The arm's cast base is open below and closed by a 1.5 mm aluminium plate that comes off for service. Dust and splashes must not get past the plate (IP54). We need the seal, 1,000 a year.

Measure from the base's axis and the plate's inner face. The plate's round edge ends at radius 83.5 mm. The casting's wall stands round it at radius 84.7 mm and is nearly upright for the first 3 mm above the plate. Four bolt scallops bulge inward, with walls of radius 23.4 mm about points at radius 84 mm, at 45°, 135°, 225° and 315°. At the same angles four ribs stand on the plate, 9 mm wide, running from radius 52 mm out into the scallop walls. The plate's screws enter them at radius 56 mm. A cable clip on the plate needs the middle clear out to radius 44 mm.

The plate stops 1.2 mm short of the wall, so there is no flange to squeeze a flat gasket on. The seal therefore works with its edge. It is a 3 mm ring of closed-cell foam (open cells would soak up splashes and pass them on) glued to the plate's inner face, and its outline is about 1 mm larger than the space it goes into.

- The outside radius is 85.7 mm against a wall at 84.7 mm.
- The scallop cut-outs have radius 22.3 mm against 23.4 mm.
- The rib slots are 7 mm wide for 9 mm ribs and start at radius 53 mm, not 52 mm. The foam so presses on each rib's end and both sides, and shuts the way to the screws. As drawn, though, the ribs' feet are square: each would land on a 1 mm rim of glued foam, trap it and hold the plate off its seat. The casting's designer is therefore asked for a 1.5 mm x 45° chamfer round the ribs' feet, which the casting needs before the seal is fitted. That leaves a foot 6 mm wide from radius 53.5 mm, with at least 1 mm of metal round the M3 thread. It enters the slot with 0.5 mm to spare at the end and on both sides, for errors in cutting and gluing the foam; a 1 mm chamfer would leave nothing. The slope wedges the foam aside, and the upper 1.5 mm of foam still gets the full 1 mm of squeeze.

Three millimetres is as high as the wall stays upright. The 46 mm bore radius clears the clip by 2 mm and leaves 7 mm of foam inside the ribs, so the ring stays in one piece. The shape is flat, so a steel-rule die cuts it from sheet in one stroke.

CAD program (build123d, mm):

```python
"""Cover seal. Foam, stuck on the cover; its edge presses on the cast wall and the ribs all round."""

import math
from build123d import *

BASE_R = 90
BASE_WALL = 5
BASE_BOLT_ANGLES = range(45, 360, 90)
SCALLOP_R, SCALLOP_AT = 18, 84
COVER_SCREW_R = 56
COVER_RIB = (11, 9, 3.5)
COVER_SEAL = dict(thick=3, bore_r=46, squeeze=1)


def polar(r, angle, z=0):
    return (r * math.cos(math.radians(angle)), r * math.sin(math.radians(angle)), z)


squeeze = COVER_SEAL["squeeze"]
with BuildPart() as seal:
    with BuildSketch():
        Circle(BASE_R - BASE_WALL - 0.3 + squeeze)
        Circle(COVER_SEAL["bore_r"], mode=Mode.SUBTRACT)
        with Locations(*[polar(SCALLOP_AT, a) for a in BASE_BOLT_ANGLES]):
            Circle(SCALLOP_R + BASE_WALL + 0.3 - squeeze, mode=Mode.SUBTRACT)
        with PolarLocations(COVER_SCREW_R + 1.5 + squeeze, 4, BASE_BOLT_ANGLES[0]):  # for the ribs, whose feet need a 1.5 mm chamfer to enter without trapping foam
            RectangleRounded(COVER_RIB[0], COVER_RIB[1] - 2 * squeeze, COVER_RIB[2] - squeeze, mode=Mode.SUBTRACT)
    extrude(amount=COVER_SEAL["thick"])

result = seal.part
```
